In a 3D printer, a threaded rod stands in each lower corner and turns in a flanged bearing. The bearing is pressed into a 3 mm plastic panel that lies on the frame's rails. We need a piece on top of that panel that ties the corner together and stops the bearing from working up out of its seat.

Measured from the upright's axis, x and y along the two rails:

- Upright: 20 mm square, passing through the panel.
- M4 screws into the rails at 21 and 41 mm along each axis.
- Rod axis at (21, 21). The bearing's flange is 15 mm across and stands 1 mm above the panel.
- The rod's M5 nut, 8 mm across flats, must be reached from above with a tube spanner, 12 mm across, that passes over the rod.
- The moving bed has ribs underneath, which come down to 4 mm above the panel. They stay at least 23 mm from both axes; the bed's sheet itself stops 28 mm above the panel.
- Rooms vary from dry to damp. Twelve a year, at low cost.

With 4 mm of height and light loads, a flat 3 mm MDF plate is enough, and it leaves 1 mm under the ribs. The screws' button heads, 2.2 mm high, stand 5.2 mm above the panel, but no rib passes over them. The laser cuts its outline and holes in one pass.

Two arms, 20 mm wide, follow the rails to 51 mm from the datum and take all four screws in 4.5 mm holes. A straight edge joins their ends and encloses the rod, so the plate also braces the corner. The notch stands 0.3 mm off the upright, which leaves room for swelling.

The hole at the rod is 12.5 mm, for the tube spanner over the nut. It is smaller than the bearing's flange, so 1.25 mm of board overlaps the flange all round. A recess milled underneath, 15.5 mm across and 1.2 mm deep, clears the flange by 0.2 mm. The plate lies flat on the panel, and the bearing can rise no further than that.

The part in build123d (millimetres):

```python
"""Upper foot plate. Its hole takes a socket for the rod's nut; the recess under it holds the upper bearing's flange down."""

from build123d import *

PROFILE = 20
HALF = PROFILE / 2
THIN = 3
M4_CLEAR = 4.5
PLAY = 0.3
FOOT_REACH, FOOT_HOLES = 51, (21, 41)
ROD_OFF = 21
FOOT_ROD_HOLE = 12.5
FLANGE_ROOM = (15.5, 1.2)
UP = (0, 0, 1)


def drilled(point, way, diameter, depth):
    return Solid.make_cylinder(diameter / 2, depth, Plane(origin=point, z_dir=way))


def foot_plate(rod_hole):
    notch = HALF + PLAY
    with BuildPart() as plate:
        with BuildSketch():
            Polygon((notch, -HALF), (FOOT_REACH, -HALF), (FOOT_REACH, HALF), (HALF, FOOT_REACH), (-HALF, FOOT_REACH), (-HALF, notch), (notch, notch), align=None)
            with Locations([(u, 0) for u in FOOT_HOLES] + [(0, u) for u in FOOT_HOLES]):
                Circle(M4_CLEAR / 2, mode=Mode.SUBTRACT)
            with Locations((ROD_OFF, ROD_OFF)):
                Circle(rod_hole / 2, mode=Mode.SUBTRACT)
        extrude(amount=THIN)
    return plate.part


blank = foot_plate(FOOT_ROD_HOLE)
with BuildPart() as plate:
    add(blank)
    add(drilled((ROD_OFF, ROD_OFF, 0), UP, *FLANGE_ROOM), mode=Mode.SUBTRACT)

result = plate.part
```
